Design the breathable layer between a knee brace and the wearer's leg. Heights are from the knee axis.

It lies against a padded metal frame that wraps the front of the thigh. The padding's inner face is 47 mm ahead of the axis at the front and 64.5 mm from the mid-plane at each side, with 38 mm radius bends between. The metal has a front tongue 53 mm wide that reaches 140 mm up, and side arms that end 16.5 mm behind the axis and reach 16.5 mm above and below it. Skin must not touch the arms' edges.

A 5 mm soft piping is sewn all round your edge. The padding is sewn to your outside. A light elastic strap, 3 mm thick, and its hook tab, 1.5 mm thick, both 25 mm wide, are sewn to your inside, one to each side at height 15.5 mm. The layer must leave at least 120 mm between the sides for the knee. It gets sweaty and is washed often.

Air and washing matter more here than strength, so I use a 1 mm knit, thin enough to leave 127 mm between the sides, and 122.5 mm between strap and hook tab. It is laser-cut flat in one piece and takes its curve from the frame.

The outline follows the frame with a margin. It reaches about 27 mm behind the knee axis, 10 mm past the metal, and runs from 38 mm below the axis to 28 mm above it at its ends. The front panel is 84 mm wide at the top against the tongue's 53 mm. It stops at 135 mm, and the 5 mm piping brings the edge level with the metal.

Diamond openings, 2.8 × 2.4 mm, are staggered in rows 1.8 mm apart. They stop 5 mm short of the edge, which leaves a whole hem (`MESH_HEM`) for the piping's stitches. A 1.2 mm hem is too narrow for them: a 0.8 mm needle leaves 0.2 mm of knit on either side, which wear and washing will tear, where the 5 mm hem leaves 2.1 mm. The outline is drawn as a right half, and the 7 in `max(s, 7)` keeps the hem off its middle, or a strip 10 mm wide up the front loses its openings. Corners are rounded by 14 mm or more, so that the piping can follow them without kinking.

The model, in build123d:

```python
"""Mesh sleeve."""

import math
from build123d import *

MODULE_BACK = -53  # the metal frame's front face; -y is the front
PLAY = 0.05
FRAME_T = 3
FRAME_FLAT = 26.5
FRAME_BEND = 42.5
FRAME_FRONT = MODULE_BACK + FRAME_T / 2
FRAME_PATH = ((0, FRAME_FRONT, 0), (FRAME_FLAT, 0), (FRAME_BEND, 90), (30, 0))


def polar(radius, angle, about=(0, 0)):
    return about[0] + radius * math.cos(math.radians(angle)), about[1] + radius * math.sin(math.radians(angle))


PAD_T = 3  # foam of the frame's shape, between frame and sleeve
SLEEVE_T = 1
SLEEVE_EDGE = [(-1, -38), (121, -38, 14), (121, 28, 24), (50, 64, 28), (42, 135, 16), (-1, 135)]  # inside the piping
MESH_HOLE, MESH_PITCH, MESH_HEM = (2.8, 2.4), (4.2, 1.8), 5  # the knit's openings are cut: their size, their pitch along and between rows, and the whole hem that takes the piping's stitches


def outline(corners, plane=Plane.XY):
    """A face through corners (x, y), or (x, y, radius) where one is rounded; (x, y, None) is a point on an arc between its neighbours."""
    edges, marks = [], []
    for k, corner in enumerate(corners):
        p = Vector(*corner[:2])
        if len(corner) < 3 or not corner[2]:
            marks.append((p, len(corner) > 2 and corner[2] is None))
            continue
        a, b = ((Vector(*corners[(k + step) % len(corners)][:2]) - p).normalized() for step in (-1, 1))
        half = math.acos(a.dot(b)) / 2
        marks += [(p + a * (corner[2] / math.tan(half)), False), (p + (a + b).normalized() * (corner[2] / math.sin(half) - corner[2]), True), (p + b * (corner[2] / math.tan(half)), False)]
    for k, (p, on_arc) in enumerate(marks):
        q, next_on_arc = marks[(k + 1) % len(marks)]
        if on_arc:
            edges.append(Edge.make_three_point_arc(marks[k - 1][0], p, q))
        elif not next_on_arc and (q - p).length > 1e-6:
            edges.append(Edge.make_line(p, q))
    face = Face(Wire(edges))
    return plane * (face if face.normal_at().Z > 0 else -face)


def run_length(step):
    return step[0] * abs(math.radians(step[1])) if step[1] else step[0]


def walk(path, s, offset=0):
    """The place and heading at s along a path, offset to its left."""
    x, y, heading = path[0]
    for k, (size, angle) in enumerate(path[1:], 2):
        length = run_length((size, angle))
        part = s if k == len(path) else min(s, length)
        if angle:
            way = math.copysign(90, angle)
            centre = polar(size, heading + way, (x, y))
            heading += angle * part / length
            x, y = polar(size, heading - way, centre)
        else:
            x, y = polar(part, heading, (x, y))
        s -= part
    return (*polar(offset, heading + 90, (x, y)), heading)


def beside(path, offset):
    """The path that runs along another, offset to its left."""
    return walk(path, 0, offset), *((size - offset * math.copysign(1, angle) * bool(angle), angle) for size, angle in path[1:])


def mesh_columns(edge, size, pitch):
    """A mesh in the flat, column by column: its place along the path, its lower and upper edge, and the heights of its openings. An outline that starts before 0 is a right half."""
    cloth, (step, rise) = outline(edge), (pitch[0] / 2, pitch[1])
    inside, box = Face(cloth.outer_wire().offset_2d(-MESH_HEM - max(size) / 2)), cloth.bounding_box()
    first, last, columns = max(box.min.X + PLAY, 0), box.max.X - PLAY, []
    for k, s in enumerate([first + step * k for k in range(round((last - first) / step))] + [last]):
        span = (cloth & Edge.make_line((s, box.min.Y - 1), (s, box.max.Y + 1))).bounding_box()
        rows = range(math.floor(span.min.Y / rise), math.ceil(span.max.Y / rise))
        columns.append((s, span.min.Y, span.max.Y, [row * rise for row in rows if (row + k) % 2 and inside.is_inside((max(s, 7), row * rise, 0))]))  # a right half has no hem at its middle
    return [(-s, *rest) for s, *rest in columns[:0:-1] if not first] + columns


SLEEVE_PATH = (*beside(FRAME_PATH, (FRAME_T + SLEEVE_T) / 2 + PAD_T), (12, 0))
path = SLEEVE_PATH
thickness = SLEEVE_T
edge = SLEEVE_EDGE
size = MESH_HOLE
pitch = MESH_PITCH

(wide, high), columns = size, mesh_columns(edge, size, pitch)
seams = [Vector(x if s >= 0 else -x, y) for s, *_ in columns for x, y, _ in [walk(path, abs(s))]]
ways = [(b - a).normalized() for a, b in zip(seams, seams[1:])]
mitres = [(a + b).cross(Vector(0, 0, thickness)) / (1 + a.dot(b)) for a, b in zip(ways[:1] + ways, ways + ways[-1:])]
skin = lambda k, z, side=-1: seams[k] + mitres[k] * side / 2 + (0, 0, z)
faces = [Face.extrude(Edge.make_line(skin(k, columns[k][1]), skin(k, columns[k][2])), mitres[k]) for k in (0, -1)]
for first, way in enumerate(ways):
    walls, fronts, backs = [], [], []
    for k, turn in ((first, 1), (first + 1, -1)):
        _, low, top, heights = columns[k]
        notches = [[skin(k, z - high / 2), skin(k, z) + way * (turn * wide / 2), skin(k, z + high / 2)] for z in heights]
        walls += [face for notch in notches for face in Shell.extrude(Wire.make_polygon(notch, close=False), mitres[k]).faces()]
        side = [skin(k, low), *(corner for notch in notches for corner in notch), skin(k, top)][::turn]
        fronts, backs = fronts + side, backs + [corner + mitres[k] for corner in side]
    walls += [Face.make_surface_from_curves(*(Edge.make_line(skin(k, columns[k][end]), skin(k, columns[k][end], 1)) for k in (first, first + 1))) for end in (1, 2)]
    faces += Shell([Face(Wire.make_polygon(fronts)), Face(Wire.make_polygon(backs)), *walls]).faces()

result = Solid(Shell(faces))
```
